A cover closes the cell tray in the back of a toy transmitter, so that a child can't reach the cells without a tool; 100,000 a year. The back slopes by 12°, passing z = −22 at y = 0 and falling toward +y. The opening is 55.4 mm wide from y = −2.5 to 45.5, with a tongue of 4.8 mm radius round (0, −6.5) and a ledge 1.5 mm deep. In its far edge, at x = ±12, are pockets 6.6 mm wide, 2 to 3.6 mm above the back's surface and 2 mm deep. In front of each pocket the ledge, 1.5 mm wide there, is cut away over the same width, up to 3.6 mm above the back's surface. At (0, −6.5) a 7.8 mm well ends at z = −16.8 on a boss for a 2.2 x 8 mm screw. Four AAA cells, 46 g together, lie across at y = 5, 16, 27 and 38 with their undersides at z = −20.95, and must not rattle or fall out of their contacts when the transmitter is dropped.

One screw satisfies the need for a tool, so the other end only has to hook in. I mould the cover in ABS, 1.5 mm thick, flush with the back and with 0.15 mm of play round its edge.

Two tabs at x = ±12, 6 mm wide and 1.15 mm thick, reach 1.5 mm beyond the opening's far edge into the pockets. The cover is tilted in, pushed forward and laid flat. At the near end a cup of 7.3 mm enters the well and rests on the boss. Under the screw's head it has a 1.2 mm floor, and the head lies sunk in a 4.8 mm hole.

The cells lie level while the back slopes away, so the gap under them grows from almost nothing at y = 3 to 8 mm at y = 40. Two ribs at x = ±6 fill that wedge and end 0.1 mm under the cells. They keep the cells in line with their contacts in a fall, and they stiffen the plate along its length.

The model, in CadQuery:

```python
"""Battery cover."""

import math
import cadquery as cq

TX_TILT = 12
TX_WALL = 2
TX_BACK = -22
TX_CLEAR = 2.5
TX_HEAD_ROOM = 4.8
AAA_D = 10.3
AAA_Y = 21.5
AAA_PITCH = 11
AAA_Z = -15.8
TRAY = (52, 44.6)
LID_T = 1.5
LID_LEDGE = 1.7
LID_SCREW_Y = -6.5
LID_TABS = 12


def both_sides(half):
    return [*half, *[(-x, *rest) for x, *rest in half[::-1] if x]]


def belt(circles, grow=0.0):
    """The outline of a belt laid anticlockwise round circles; it passes inside those of negative radius."""
    circles, runs = [(x, y, r + grow) for x, y, r in circles], []
    for (x0, y0, r0), (x1, y1, r1) in zip(circles, circles[1:] + circles[:1]):
        way = math.atan2(y1 - y0, x1 - x0) - math.asin((r1 - r0) / math.hypot(x1 - x0, y1 - y0))
        out_x, out_y = math.sin(way), -math.cos(way)
        runs.append(((x0 + out_x * r0, y0 + out_y * r0), (x1 + out_x * r1, y1 + out_y * r1)))
    outline = cq.Workplane("XY").moveTo(*runs[0][0])
    for (_, b), (c, _) in zip(runs, runs[1:] + runs[:1]):
        outline = outline.lineTo(*b).tangentArcPoint(c, relative=False)
    return outline.close()


def post(d, free, root, at=(0, 0), draft=0.6):
    """A boss or core pin, d across at its free end, widening toward its root."""
    lean = (free - root) * math.tan(math.radians(draft))
    return cq.Workplane(obj=cq.Solid.makeCone(d / 2, d / 2 + lean, free - root, cq.Vector(*at, free), cq.Vector(0, 0, -1)))


def rib(x, y, width, length, free, root, draft=0.6):
    """A straight rib, to size at its free end, widening toward its root."""
    lean = (free - root) * math.tan(math.radians(draft))
    return (
        cq.Workplane("XY", origin=(x, y, root))
        .rect(width + 2 * lean, length + 2 * lean)
        .extrude(free - root, taper=draft)
    )


def on_back(near, far, y0=-20, y1=60, width=80):
    """A layer between two depths above the transmitter's sloping back."""
    z0, z1 = (TX_BACK - y * math.tan(math.radians(TX_TILT)) for y in (y0, y1))
    return (
        cq.Workplane("YZ")
        .polyline([(y0, z0 + near), (y1, z1 + near), (y1, z1 + far), (y0, z0 + far)])
        .close()
        .extrude(width / 2, both=True)
    )


def lid_outline():
    x, y = (size / 2 + LID_LEDGE - 2 for size in TRAY)
    return both_sides([(0, LID_SCREW_Y, 4.8), (7.6, AAA_Y - y - 4.5, -2.5), (x, AAA_Y - y, 2), (x, AAA_Y + y, 2)])


LID_END = AAA_Y + TRAY[1] / 2 + LID_LEDGE
LID_SEAT = TX_BACK - LID_SCREW_Y * math.tan(math.radians(TX_TILT)) + 2.6  # under the screw's head

at, deep = (0, LID_SCREW_Y), 2 * TX_BACK
cover = belt(lid_outline(), -0.15).extrude(deep).intersect(on_back(0, LID_T))

for x in (6, -6):
    cell_rib = rib(x, AAA_Y, 1.2, 3 * AAA_PITCH + 4, AAA_Z - AAA_D / 2 - 0.1, deep)
    cover = cover.union(cell_rib.intersect(on_back(LID_T / 2, 40)))

for x in (LID_TABS, -LID_TABS):
    cover = cover.union(on_back(LID_T / 2, 3.3, LID_END - 2.4, LID_END - 0.15, 6).translate((x, 0, 0)))
    cover = cover.union(on_back(TX_WALL + 0.15, 3.3, LID_END - 0.15, LID_END + 1.5, 6).translate((x, 0, 0)))

cover = cover.union(post(7.3, LID_SEAT + 1.2, deep, at).intersect(on_back(LID_T / 2, 40)))
cover = cover.cut(post(TX_HEAD_ROOM, LID_SEAT, deep, at))
cover = cover.cut(cq.Workplane("XY").center(*at).circle(TX_CLEAR / 2).extrude(deep))

result = cover
```
